This axle brings one side's drive into a sewer crawler's gear train and turns a small wheel outside the body. We need 400 a year. Places are measured outward from the vehicle's centre plane.

- Bevel gear, bore 12 mm, from 21.5 to 33 mm; spur gear, bore 12 mm, from 33 to 44.6 mm.
- Roller bearing 15 × 35 × 11 from 45.1 mm; ball bearing 15 × 32 × 9 from 66.1 mm.
- Two 15 mm lip seals between 76.6 and 87 mm, in gritty water.
- Wheel hub, bore 15 mm, from 88 to 100 mm, held by a screw in the axle's end.
- Peak torque is 20 N m, from one gear to the other. The teeth then push sideways with 783 N at 21.8 mm and 709 N at 37 mm.
- It turns at 51 rpm, both ways.

Grit under a seal lip cuts a soft shaft, so I choose 420 stainless, turned, then hardened and ground on the bearing seats and seal track.

Both gears overhang the bearings, so bending governs. At the outer end of the gear keyways, 43 mm out, the moment is 709 × 6 + 783 × 21.2 = 20.9 N m. The slotted 12 mm section has about 100 mm³, which gives some 200 MPa, below this steel's yield even where it isn't hardened.

Two opposed 4 mm keyways, 20 mm long, serve both gears. One key alone would press its flank in the bevel gear at about 280 MPa; two halve that. A circlip groove at the inner end holds the gears.

An 18 mm collar fills the 10 mm between the bearings and locates both. Outside them the shaft drops to 14.96 mm, so the bearing passes without scoring the seal track. A 5 mm keyway and an M6 thread take the wheel.

The part in OpenSCAD (millimetres):

```openscad
// Middle axle.

$fn = 96;

LEAD_IN = 0.5;  // chamfer of bores and shaft ends
SLIP = 0.04;  // comes off a shaft or spigot that slides in
PITCH = 1;  // M6, ISO 261, coarse
BEARING_6002 = 9;  // width
BEARING_NJ202 = 11;
CIRCLIP = [11.5, 1];  // DIN 471: groove, thickness
KEYWAY = [[4, 2.5], [5, 3]];  // DIN 6885: width, depth in the shaft
GEAR_SEAT = 12;
GEAR_HUB_END = 44.6;
AXLE_D = 15;
AXLE_COLLAR_D = 18;
MIDDLE_IN = 19.2;
MIDDLE_OUT = 100;
MIDDLE_KEYS = [[4, 20, 33], [5, 10, 93.5]];  // width, length, middle
BEVEL_IN = 21.5;
BEARINGS = [45.1, 66.1];  // where the two bearings start
AXLE_TRACK = AXLE_D - SLIP;
EDGE = 0.3;  // chamfer of the gear seat and its shoulder
TAP_D = 6;
TAP_DEPTH = 11;
eps = 0.01;

r = AXLE_D / 2;
seat = GEAR_SEAT / 2;
collar = [BEARINGS[0] + BEARING_NJ202, BEARINGS[1]];
track = BEARINGS[1] + BEARING_6002;

// Section points of a circlip's groove, rising in z; the circlip bears on a face at z and lies below it.
function clip_groove(d, z) =
    let (slot = CIRCLIP[1] + 0.1, low = z - 0.05 - slot, root = CIRCLIP[0] / 2)
    [[d / 2, low], [root, low], [root, low + slot], [d / 2, low + slot]];

module turned() {
    rotate_extrude()
        polygon(concat(
            [[0, MIDDLE_IN], [seat - EDGE, MIDDLE_IN], [seat, MIDDLE_IN + EDGE]],
            clip_groove(GEAR_SEAT, BEVEL_IN),
            [
                [seat, GEAR_HUB_END],
                [r - EDGE, GEAR_HUB_END],
                [r, GEAR_HUB_END + EDGE],
                [r, collar[0]],
                [AXLE_COLLAR_D / 2, collar[0]],
                [AXLE_COLLAR_D / 2, collar[1]],
                [r, collar[1]],
                [r, track],
                [AXLE_TRACK / 2, track + LEAD_IN],
                [AXLE_TRACK / 2, MIDDLE_OUT - LEAD_IN],
                [AXLE_TRACK / 2 - LEAD_IN, MIDDLE_OUT],
                [0, MIDDLE_OUT]
            ]
        ));
}

// A keyway on the +x side of a shaft along z, turned about it.
module keyway(d, key, turn = 0) {
    width = key[0];
    length = key[1];
    rotate([0, 0, turn])
        translate([d / 2 - lookup(width, KEYWAY), 0, key[2]])
            rotate([0, 90, 0])
                hull()
                    for (side = [-1, 1])
                        translate([side * (length - width) / 2, 0, 0])
                            cylinder(d = width, h = width);
}

// A tapped hole, down from the origin.
module tapped(d, depth, pitch) {
    drill = d - pitch;
    deep = depth + 1.6 * pitch;
    rotate_extrude()
        polygon([
            [0, eps],
            [0, -deep - drill / 2 * tan(20)],
            [drill / 2, -deep],
            [drill / 2, -depth],
            [d / 2, -depth],
            [d / 2, eps]
        ]);
}

difference() {
    turned();
    for (turn = [0, 180])
        keyway(GEAR_SEAT, MIDDLE_KEYS[0], turn);
    keyway(AXLE_D, MIDDLE_KEYS[1]);
    translate([0, 0, MIDDLE_OUT])
        tapped(TAP_D, TAP_DEPTH, PITCH);
}
```
